This is the fixed knife of a hand-lever shear that cuts 1.0 mm steel over 1010 mm and 1.5 mm steel over 300 mm, leaving an edge fit to fold. Measured from the near end of its cutting edge, which is level with the table, the cut runs from 115 to 1125 mm, and the swinging blade's tip comes down at 67 mm; the seat is a step 35 mm deep and 1252 mm long up to its corner radius, with its back wall 16.5 mm behind the edge. The seat has seven M10 threads from 40 mm at 180 mm pitch, 18 mm down, and M10 set screws with 5 mm sockets 25 mm before and after each, 13 and 25 mm down, which position the knife from behind to a gap of 0.06 mm. Cutting loads it with 2.3 kN down and about a fifth of that backward; 200 a year.

A clean cut needs a hard edge and an even gap over the whole length. The blade is O1 tool steel, which hardens through in oil at this thickness; it is milled and drilled soft, hardened to 58 HRC and ground.

It is 1250 mm long, so it fills the seat and covers the cut with the tip's landing point. At 35 mm high it stands on the seat's ledge with its top level with the table. The 15 mm thickness keeps it straight between the set screws: 460 N in the middle of a 130 mm span bends it by about 0.01 mm, against a gap of 0.06 mm.

The front face falls back by 2°, so the swinging blade passes close only at the edge. Seven countersunk M10 holes take the pull screws. Their heads sit 1.2 mm behind the edge line, because the face has fallen back 1.0 mm at their lower rim. Fourteen 6.5 mm holes let a key reach the set screws with the blade in place.

The model, in OpenSCAD:

```openscad
// Lower blade. Origin: the near end of its edge. The face falls back from the edge.

$fn = 96;

M = 10;          // the pull screws
CLEARANCE = 11;  // ISO 273 medium
BLADE_T = 15;
LOWER_L = 1250;
LOWER_H = 35;
LOWER_RELIEF = 2;
LOWER_HOLES = [for (k = [0:6]) 40 + 180 * k];  // the pull screws, tightened to 12 N m only, so that the blade stays straight; a key reaches the last one under the open arm
LOWER_HOLE_Z = 18;  // below the edge
LOWER_SINK = 1.2;   // and the heads behind it
PUSH_PAIR = [[-25, 5], [25, -7]];
PUSH_KEY_HOLE = 6.5;  // the blade lies on the set screws' socket ends, and the key reaches them through these holes
PUSH_HOLES = [for (y = LOWER_HOLES, p = PUSH_PAIR) [y + p[0], p[1] - LOWER_HOLE_Z]];
eps = 0.1;

relief = LOWER_H * tan(LOWER_RELIEF);

// A hole from the place toward -x.
module hole(at, d, depth) {
    translate(at) rotate([0, -90, 0]) cylinder(d = d, h = depth);
}

// The seat of an ISO 10642 screw whose head's top lies at the place; its cone runs on for 2 above it.
module countersunk(at, m, depth) {
    hole(at, CLEARANCE, depth);
    translate(at + [2, 0, 0]) rotate([0, -90, 0])
        cylinder(r1 = 1.12 * m + 2, r2 = 0.5 * m, h = 0.62 * m + 2);
}

difference() {
    translate([0, LOWER_L, 0]) rotate([90, 0, 0]) linear_extrude(LOWER_L)
        polygon([[0, 0], [-BLADE_T, 0], [-BLADE_T, -LOWER_H], [-relief, -LOWER_H]]);
    for (y = LOWER_HOLES)
        countersunk([-LOWER_SINK, y, -LOWER_HOLE_Z], M, BLADE_T);
    for (p = PUSH_HOLES)
        hole([eps, p[0], p[1]], PUSH_KEY_HOLE, BLADE_T + 2 * eps);
}
```
